At the foot of each landing leg of a 68 kg drone, a 25 mm carbon tube meets a 20 mm carbon skid tube that runs fore and aft. Their axes cross at right angles, and the leg leans 18.5° from upright. The ground lies 21 mm below the skid's axis. This connector holds both tubes and passes up to 667 N from skid to leg in a hard landing. Skids wear and break in the field, so the owner must be able to change one with hand tools. Mud, water and crop chemicals are normal. Production needs 2,400 a year.

Changing a skid in the field rules out glue, so both tubes are clamped. The tee is slit on the side toward the aircraft, with one pair of ears on the leg branch and two on the skid branch. An M4 screw through each pair closes the 2 mm slit.

Walls of 3 mm in glass-filled nylon flex enough to grip. The leg sits 41 mm deep, from 14 to 55 mm above the skid's axis, and the skid branch is 56 mm long. Its outside radius is 13 mm, so it stays 8 mm off the ground.

Three slides form the bores, and slides need draft, but a tapered bore would clamp a straight tube only at one end. I therefore mould the bores undersize and drill them to 25 and 20 mm, together with the screw holes.

The part in FreeCAD (millimetres):

```python
"""Skid tee. The tubes' axes cross at the origin; z runs up the leaning leg, y along the skid, and -x points toward the aircraft."""

import FreeCAD as App
import Part
from FreeCAD import Vector
from math import radians, sqrt, tan

CLEAR = {3: 3.4, 4: 4.5, 5: 5.5, 6: 6.2, 8: 8.2}  # holes for screws
DRILL_POINT = 0.3  # of a drill's diameter
SKID_D = 20
LEG_D = 25
LEG_START = 14
TEE_WALL, TEE_H, TEE_HALF_L = 3, 55, 28
EAR_W, EAR_T, EAR_SLIT = 12, 4, 2
LEG_EAR, SKID_EARS = Vector(-20.5, 0, 49), [Vector(-18, y, 0) for y in (-22, 22)]
Y, Z = Vector(0, 1, 0), Vector(0, 0, 1)


def rod(d, start, end, draft=0):
    """A cylinder from start to end, which narrows on the way if it has draft."""
    way = end - start
    if draft:
        return Part.makeCone(d / 2, d / 2 - way.Length * tan(radians(draft)), way.Length, start, way)
    return Part.makeCylinder(d / 2, way.Length, start, way)


def turned(profile):
    """A body of revolution from (diameter, place along the axis) corners."""
    points = [Vector(d / 2, 0, a) for d, a in profile]
    return Part.Face(Part.makePolygon(points + points[:1])).revolve(Vector(), Z, 360)


def rectangle(centre, width, height, radius=0):
    """A wire across x, width along y and height along z, with rounded corners if it has a radius."""
    w, h = width / 2, height / 2
    corners = [(1, -1), (1, 1), (-1, 1), (-1, -1)]
    if not radius:
        points = [centre + Vector(0, i * w, j * h) for i, j in corners]
        return Part.makePolygon(points + points[:1])
    inset = radius * (1 - sqrt(0.5))
    arcs = []
    for i, j in corners:
        ends = [centre + Vector(0, i * (w - radius), j * h), centre + Vector(0, i * w, j * (h - radius))]
        if i == j:
            ends.reverse()
        arcs.append((ends[0], centre + Vector(0, i * (w - inset), j * (h - inset)), ends[1]))
    edges = []
    for arc, following in zip(arcs, arcs[1:] + arcs[:1]):
        edges.append(Part.Arc(*arc).toShape())
        edges.append(Part.LineSegment(arc[2], following[0]).toShape())
    return Part.Wire(edges)


def tapered(centre, length, width, height, taper, radius=0):
    """A rectangular block toward -x, which narrows on the way if its taper is positive."""
    inward = length * tan(radians(taper))
    near = rectangle(centre, width, height, radius)
    far = rectangle(
        centre - Vector(length, 0, 0),
        width - 2 * inward,
        height - 2 * inward,
        radius - inward if radius else 0,
    )
    return Part.makeLoft([near, far], True, True)


def skid_tee_cores():
    """The three tapered bores as moulded: leg, and skid from each end."""
    leg = turned([(0, 4), (15, 4), (LEG_D - 4, LEG_START), (LEG_D - 1.2, LEG_START), (LEG_D - 0.3, TEE_H), (0, TEE_H)])
    skid = rod(SKID_D - 0.3, Y * TEE_HALF_L, Vector(), draft=0.6)
    return leg, skid, skid.rotated(Vector(), Z, 180)


TEE_SCREWS = [(LEG_EAR, Y), *[(ear, Z) for ear in SKID_EARS]]
drilled = True

outside = LEG_D + 2 * TEE_WALL
tee = turned([(0, 0), (SKID_D + 2, 0), (outside, LEG_START - 2), (outside, TEE_H), (0, TEE_H)])
tee = tee.fuse(rod(SKID_D + 2 * TEE_WALL, Y * -TEE_HALF_L, Y * TEE_HALF_L)).removeSplitter()
for ear, upright in ((LEG_EAR, True), *[(ear, False) for ear in SKID_EARS]):  # slit ears
    size = (EAR_W - 1, 2 * EAR_T + EAR_SLIT + 0.3)
    slit = (3 * EAR_W if upright else EAR_W + 4, EAR_SLIT)
    if upright:
        size, slit = size[::-1], slit[::-1]
    tee = tee.fuse(tapered(Vector(0, ear.y, ear.z), EAR_W / 2 - ear.x, *size, 0.6, radius=1)).removeSplitter()
    tee = tee.cut(tapered(Vector(-4, ear.y, ear.z), EAR_W - ear.x, *slit, -0.6))
for core in skid_tee_cores():
    tee = tee.cut(core)
if drilled:
    tee = tee.cut(turned([(0, LEG_START - DRILL_POINT * LEG_D), (LEG_D, LEG_START), (LEG_D, TEE_H), (0, TEE_H)]))
    tee = tee.cut(rod(SKID_D, Y * -TEE_HALF_L, Y * TEE_HALF_L))
    for place, way in TEE_SCREWS:
        tee = tee.cut(rod(CLEAR[4], place - way * EAR_W, place + way * EAR_W))

result = tee.removeSplitter()
Part.show(result)
```
